On a hand plane, a small lever tilts the iron by pushing on the side of its slot. We need the follower that sits in that slot and is fixed to the lever for good.

Datum is the lever's upper face. The lever is 1.9 mm thick, with a 4 mm hole for the follower. The iron is 2 mm thick and starts 0.3 mm above the datum; its slot is 11.1 mm wide. Another plate lies flat on top of the iron, 2.3 mm above the datum, and must not be touched. Under the lever there is 1.8 mm of free depth.

The iron slides along the follower by about 4 mm and is pushed sideways with up to 300 N. Lost motion should be small: the follower sits only 11 mm from the lever's pivot. Quantity: 4,000 a year.

A round follower keeps the same fit in the slot whatever the lever's angle, so this is a disc with a peg. I turn it in one piece from C10C, a soft unleaded steel, because the peg's end has to be spread cold without cracking.

The disc is 10.8 mm across. That leaves 0.3 mm in the slot, so from the middle the lever swings 0.15 / 11, or 0.8°, before the iron moves. It is 2 mm thick: it engages the iron over 1.7 mm and stays 0.3 mm below the plate above.

The 4 mm peg passes through the lever and is peened over to a head 5.5 mm across and 0.8 mm high, with 1 mm to spare underneath. At 300 N the peg's 12.6 mm² sees 24 MPa in shear.

CAD program (FreeCAD, mm):

```python
"""Lateral disc."""

import FreeCAD as App
import Part
from FreeCAD import Vector

LATERAL_T = 1.9
DISC_D, DISC_T, DISC_PEG, PEEN_OVER, PEEN_H = 10.8, 2, 4, 1.5, 0.8

disc = Part.makeCylinder(DISC_D / 2, DISC_T)
peg = Part.makeCylinder(DISC_PEG / 2, LATERAL_T, Vector(0, 0, -LATERAL_T))

head_z = -LATERAL_T - PEEN_H
head = Part.makeCylinder((DISC_PEG + PEEN_OVER) / 2, PEEN_H, Vector(0, 0, head_z))
bottom_edges = [
    e for e in head.Edges
    if abs(e.BoundBox.ZMin - head_z) < 1e-3 and abs(e.BoundBox.ZMax - head_z) < 1e-3
]
head = head.makeFillet(PEEN_H / 2, bottom_edges)

result = disc.multiFuse([peg, head]).removeSplitter()
Part.show(result)
```
